Around a -80 °C freezer's door opening, the warm outer skin and the cold inner skin must not touch. This part bridges them along the upright sides, on the cabinet and on the door: four per freezer, 12,000 a year.

Measure inward from the cabinet's outer edge, which is 1,545 mm long here. The warm skin ends at 40 mm and the cold one begins at 114 mm. Lap each by about 7 mm. Similar strips cross at top and bottom and meet this one at 45°. Foam is poured behind and bonds to it.

Rubber gaskets snap in from the front, at 47 and 107 mm on the cabinet and at 47 mm only on the door. Their barbs have a 2.8 mm neck, are 5.2 mm wide at a shoulder 2 mm down, and end 7 mm down.

Cabinet and door skins stand 20 mm apart when shut, and the gaskets need 16 mm of that. The room is at 32 °C.

Heat is the reason this part exists. Across the 74 mm gap, over a mean length of 1.39 m, 1 mm steel would carry 50 × 1.39 × 0.001 × 112 / 0.074 = 105 W. A 2 mm PVC strip carries 0.17 × 1.39 × 0.002 × 112 / 0.074 = 0.7 W.

The strip is 88 mm wide, from 33 to 121 mm, and so laps both skins by 7 mm. At 2 mm thick, one on the cabinet and one on the door leave the gaskets their 16 mm.

Two channels run along the back. Each opens to the front through a 3 mm slot, which the gasket's barb squeezes through and then catches behind. The room inside is 6 mm wide and 8 mm deep, and its closed floor keeps the foam out. The door uses only one channel, but a single profile then serves both places.

The section is constant, so it is extruded, with 2 mm walls throughout to cool evenly. It is sawn at 45°, 1,479 mm long on the outer edge and 1,303 mm on the inner.

CAD program (build123d, mm):

```python
"""Long breaker."""

from build123d import *

HEIGHT = 1980
DECK_TOP = 435
CAB_H = HEIGHT - DECK_TOP
GAP = 20
SEAL_OUT = 33
SEAL_IN = 121
BULBS = (47, 77, 107)
BREAKER_T = 2
CHANNEL_W = 10
CHANNEL_H = 10
GROOVES = BULBS[::2]
CUT = Mode.SUBTRACT


def mitred(section, length):
    """A length of a frame's profile; x runs in from the cabinet's edge."""
    extrude(section, length / 2, both=True)
    with BuildSketch() as plan:
        Polygon((0, -length / 2), (length / 2, 0), (0, length / 2), align=None)
    extrude(plan.sketch, 2 * GAP, both=True, mode=Mode.INTERSECT)


length = CAB_H

with BuildPart() as p:
    with BuildSketch(Plane.XZ, mode=Mode.PRIVATE) as section:
        with Locations(((SEAL_OUT + SEAL_IN) / 2, BREAKER_T / 2)):
            Rectangle(SEAL_IN - SEAL_OUT, BREAKER_T)
        with Locations([(u, 0) for u in GROOVES]):
            Rectangle(CHANNEL_W, CHANNEL_H, align=(Align.CENTER, Align.MAX))
            Rectangle(CHANNEL_W - 2 * BREAKER_T, CHANNEL_H - BREAKER_T, align=(Align.CENTER, Align.MAX), mode=CUT)
            Rectangle(3, 2 * BREAKER_T, mode=CUT)
    mitred(section.sketch, length)

result = p.part
```
